A small upright vessel on a scarfing manipulator's head feeds iron powder to the torch, and needs a rim for its removable lid. The rim sits on the top end of the vessel's shell, a steel tube 170 mm outside with a 3 mm wall. From the shell's axis, the lid has four 11 mm holes at a radius of 110 mm, at 45° to the head's side wall, for M10 × 25 bolts; lid and squeezed gasket take up 11.7 mm of their length.

That side wall stands 135 mm from the axis, and fingers must get between. Inside, air of up to 2 bar stirs the powder. Heat and dust surround it. Three vessels are made a year.

The bolts need threads, and loose nuts beside a hot head would be a nuisance, so the rim is thick enough to tap. At 12 mm it gives an M10 thread 1.2 diameters; the bolt has 25 − 11.7 = 13.3 mm left and fills it.

A full disc round the bolts would reach 130 mm and leave only 5 mm to the side wall. So the plate is a 105 mm radius disc with four ears of 20 mm radius at the bolts. Set at 45°, the ears reach less far toward the wall than the disc does, and 30 mm stays free.

The opening is 154 mm, 5 mm inside the shell's bore all round, so the rim rests on the tube's whole edge and can be welded outside. Air at 2 bar lifts the lid with 0.2 × 18,600 = 3.7 kN, under 1 kN a bolt.

Plain S235 plate is laser-cut and tapped, with no bending.

CAD program (build123d, mm):

```python
"""Vessel flange."""

import math
from build123d import *

VESSEL_D = 170
LID_R = 130


def polar(r, angle, centre=(0, 0)):
    return centre[0] + r * math.cos(math.radians(angle)), centre[1] + r * math.sin(math.radians(angle))


def circle_of(r, count, start=0, centre=(0, 0)):
    return [polar(r, start + 360 * k / count, centre) for k in range(count)]


def sized(points, d):
    return [(x, y, d) for x, y in points]


LID_SCREWS = circle_of(110, 4, 45)


def wrapped(points):
    """The face inside a line drawn anticlockwise through corners (x, y) and round circles (x, y, r); a negative r is a hollow."""
    points = [(*p, 0)[:3] for p in points]
    runs = []
    for (x0, y0, r0), (x1, y1, r1) in zip(points, points[1:] + points[:1]):
        way = math.degrees(math.atan2(y1 - y0, x1 - x0) - math.asin((r1 - r0) / math.hypot(x1 - x0, y1 - y0)))
        runs.append((polar(r0, way - 90, (x0, y0)), polar(r1, way - 90, (x1, y1)), way))
    edges = []
    for (x, y, r), before, after in zip(points, runs[-1:] + runs, runs):
        if r:
            turn = (after[2] - before[2]) % 360 - 360 * (r < 0)
            edges.append(Edge.make_three_point_arc(before[1], polar(r, before[2] + turn / 2 - 90, (x, y)), after[0]))
        edges.append(Edge.make_line(after[0], after[1]))
    face = Face(Wire(edges))
    return face if face.normal_at().Z > 0 else -face


def outline(edge, holes=(), windows=()):
    """A flat sketch: its edge (points for wrapped, or a radius), less round holes (x, y, d) and windows."""
    with BuildSketch() as sketch:
        if isinstance(edge, list):
            add(wrapped(edge))
        else:
            Circle(edge)
        cuts = [Face(Wire.make_circle(d / 2, Plane((x, y, 0)))) for x, y, d in holes] + [wrapped(w) for w in windows]
        if cuts:
            add(cuts, mode=Mode.SUBTRACT)
    return sketch.sketch


def lid_edge():
    return [p for a in (45, 135, 225, 315) for p in ((*polar(LID_R - 20, a), 20), (0, 0, 105))]


t = 12
edge = lid_edge()
holes = [(0, 0, VESSEL_D - 16), *sized(LID_SCREWS, 10)]
windows = ()

with BuildPart() as part:
    extrude(outline(edge, holes, windows), t)

result = part.part
```
